- Side member of the forearm on a hand-driven hydraulic kit; two run side by side. Datum: the elbow bolt, x toward the hand.
- M3 bolts cross at x = -52 (elbow cylinder), 0 (elbow) and 28 (gripper cylinder), all on the centre line.
- The hand is a 2.5 mm plate lying square to the rail on its centre line. Its back edge is at x = 94, and its own notches reach to x = 100.
- The elbow cylinder loads x = -52 with up to 20 N across the rail, shared by the pair.
- Weight here loads the shoulder, so it counts.
- Damp hands, indoor use. 10,000 a year.

All three bolts lie on one line, so a straight strip does the job: 168.5 x 19 mm with round ends, cut by laser from 2.5 mm plywood.

The worst section is at the elbow hole. There, 20 N at 52 mm gives 1,040 N mm. Two rails, 19 mm deep with 3.2 mm holes, have a section modulus of about 300 mm³, so the stress is 3.5 MPa. Thicker sheet would only add weight.

The front end has a slot 2.6 mm wide, open from x = 100 to the tip at 107. It slides into the hand's notch, and each piece locks the other square. The 0.1 mm over the sheet leaves room for glue.

The model, in CadQuery:

```python
"""Forearm rail. The origin is the elbow; the front end is halved into the palm."""

import cadquery as cq

T = 2.5  # basswood model plywood, sanded; set to each batch as measured (2.3 to 2.7), and every slot and stack follows
SLOT_PLAY = 0.1  # across the sheet, for glue
PIVOT_HOLE = 3.2  # runs on an M3 screw
FOREARM_L, FOREARM_W, TAIL_L, GRIPPER_PIVOT = 107, 19, 52, 28
PALM_AT, PALM_NOTCH = 94, 6  # the palm's back edge from the elbow, and the depth of its halvings

tail_end = TAIL_L + FOREARM_W / 2
rail = (
    cq.Workplane("XY")
    .pushPoints([((FOREARM_L - tail_end) / 2, 0)])
    .slot2D(FOREARM_L + tail_end, FOREARM_W)
    .extrude(T)
    .faces(">Z")
    .workplane(origin=(0, 0, 0))
    .pushPoints([(PALM_AT + PALM_NOTCH, 0)])
    .rect(FOREARM_W, T + SLOT_PLAY, centered=(False, True))
    .cutThruAll()
    .faces(">Z")
    .workplane(origin=(0, 0, 0))
    .pushPoints([(-TAIL_L, 0), (0, 0), (GRIPPER_PIVOT, 0)])
    .hole(PIVOT_HOLE)
)

result = rail
```
